- Closes a cable channel from below, along the side of a floor vehicle, against dirt and wheel spray.
- The channel is 1360 long between two cross beams and 372 wide between a 10 mm beam wall and an 8 mm outer wall. All four are mild steel, in a welded frame.
- Its upper face lies 88 above the floor; the frame's lowest edge is at 60.
- Water that gets in from above must run out again, from either half of the length.
- A fitter reaching in through a hatch may lean on it with 1 kN.
- The frame round it is painted after welding. Yearly need: 40.

Since the channel fixes the outline, what remains is play, thickness and drainage. A plate of the full 1360 x 372 has no play in its opening, and a welded frame that comes out 1 mm small won't take it. So the outline is 1357 x 370; the gaps, 1.5 mm at each end and 1 mm at each side, are closed by welding all four edges, the two ends to the cross beams included. The outer seam runs over two M6 bumper holes in the outer wall, 265 either side of the middle; the wall's designer is asked to have these drilled and tapped after welding.

The plate is 8 mm S235, the same stock as the outer wall beside it, so both edges of that seam are alike and one sheet size serves both. Strength does not ask for so much: 1 kN in the middle of the 372 span, spread over an equal width, gives 93 Nm / 3970 mm³ = 23 MPa.

It is laser-cut flat. Two 20 mm drains sit at the quarter points, 340 either side of the middle, so each half of the channel has its own outlet. Their edges are chamfered 0.3, because paint pulls thin on a sharp edge and these stay wet longest.

The part in FreeCAD (millimetres):

```python
"""Belly plate. z = 0 is its upper face, 88 above the floor; x runs along the channel."""

import FreeCAD as App
import Part
from FreeCAD import Vector

LENGTH, WIDTH = 3000, 2360
HALF = 360
WALL = 8
TOWER_X = LENGTH / 2 - HALF
GAP_X = TOWER_X - HALF
INSIDE_Y = WIDTH / 2 - WALL
EDGE_BREAK = 0.3  # on both edges of each drain, dressed by hand
CROSS_W, LONG_W, LONG_Y = 100, 150, 725
CROSS_IN = GAP_X - CROSS_W
BELLY_W = INSIDE_Y - LONG_Y - LONG_W / 2  # closes the side channels from below
END_PLAY, SIDE_PLAY = 1.5, 1  # gap at each end and at each side, which the welds close


def holes(shape, points, d):
    drills = [Part.makeCylinder(d / 2, WALL + 2, Vector(x, y, -WALL - 1)) for x, y in points]
    return shape.cut(drills)


broken = EDGE_BREAK

length = 2 * (CROSS_IN - END_PLAY)
width = BELLY_W - 2 * SIDE_PLAY
plate = Part.makeBox(length, width, WALL, Vector(-length / 2, -width / 2, -WALL))
plate = holes(plate, [(-CROSS_IN / 2, 0), (CROSS_IN / 2, 0)], 20)  # drains
if broken:
    plate = plate.makeChamfer(broken, [e for e in plate.Edges if isinstance(e.Curve, Part.Circle)])

result = plate
Part.show(result)
```
